Design the free upright of a small self-closing gate, on the side away from the hinges. Heights are from the platform floor.

Two crossbars of 40 mm square tube butt against its inner side, with their tops at 600 and 1,100 mm. A toe plate, from 10 to 110 mm, is welded across its platform side. On the same side, between 850 and 890 mm, sits the flat stop that lands on the fixed post when the gate shuts. Nothing may rub on the floor as the gate swings, and nothing may stand above the handrail.

Someone may fall against the shut gate with 462 N at the top bar's mid-height. Keep it light, since springs have to close the gate. 12 a year.

The crossbars are 40 mm square, so an upright of the same size gives flush faces for toe plate and stop. I saw it from 40 x 40 x 4 mm S235 hollow section, 1,090 mm long: from 10 mm above the floor up to the handrail's top.

When the gate is shut, its stop is the support nearest to the push. The push comes at 1,080 mm and the stop's middle is at 870 mm: 462 x 0.21 = 97 N m. Over 5,540 mm³ that makes 18 MPa.

It weighs about 4.6 kg (535 mm² x 1.09 m x 7,850 kg/m³), where solid bar would weigh about three times as much and load the closing springs. Both ends stay open, so no vent is needed, and there are no holes.

The model, in FreeCAD:

```python
"""Gate stile. Its z is the height in the room, where the platform's floor (FLOOR_TOP) lies at 2834 mm."""

import FreeCAD as App
import Part
from FreeCAD import Vector

TUBE_WALL = 4
PLATFORM_Z = 2750
PLATFORM_BACK = 1750
JOIST_H = 80
FLOOR_T = 4
FLOOR_TOP = PLATFORM_Z + JOIST_H + FLOOR_T
GUARD_RAIL_H = 1100
GUARD_TUBE = 40
GUARD_POST_Y = PLATFORM_BACK + GUARD_TUBE / 2
HANDRAIL_TOP = FLOOR_TOP + GUARD_RAIL_H
GATE_KICK_GAP = 10


def rounded_bar(w, h, r, a, b, at=(0, 0)):
    """An upright bar from z = a to z = b, its long edges rounded."""
    bar = Part.makeBox(w, h, b - a, Vector(at[0] - w / 2, at[1] - h / 2, a))
    upright = [e for e in bar.Edges if abs(e.tangentAt(e.FirstParameter).z) > 0.99]
    return bar.makeFillet(r, upright)


def hollow_section(w, h, wall, a, b, at=(0, 0)):
    """EN 10219 tube, its corners twice the wall."""
    outside = rounded_bar(w, h, 2 * wall, a, b, at)
    inside = rounded_bar(w - 2 * wall, h - 2 * wall, wall, a, b, at)
    return outside.cut(inside)


foot = FLOOR_TOP + GATE_KICK_GAP

result = hollow_section(GUARD_TUBE, GUARD_TUBE, TUBE_WALL, foot, HANDRAIL_TOP, (0, GUARD_POST_Y))
Part.show(result)
```
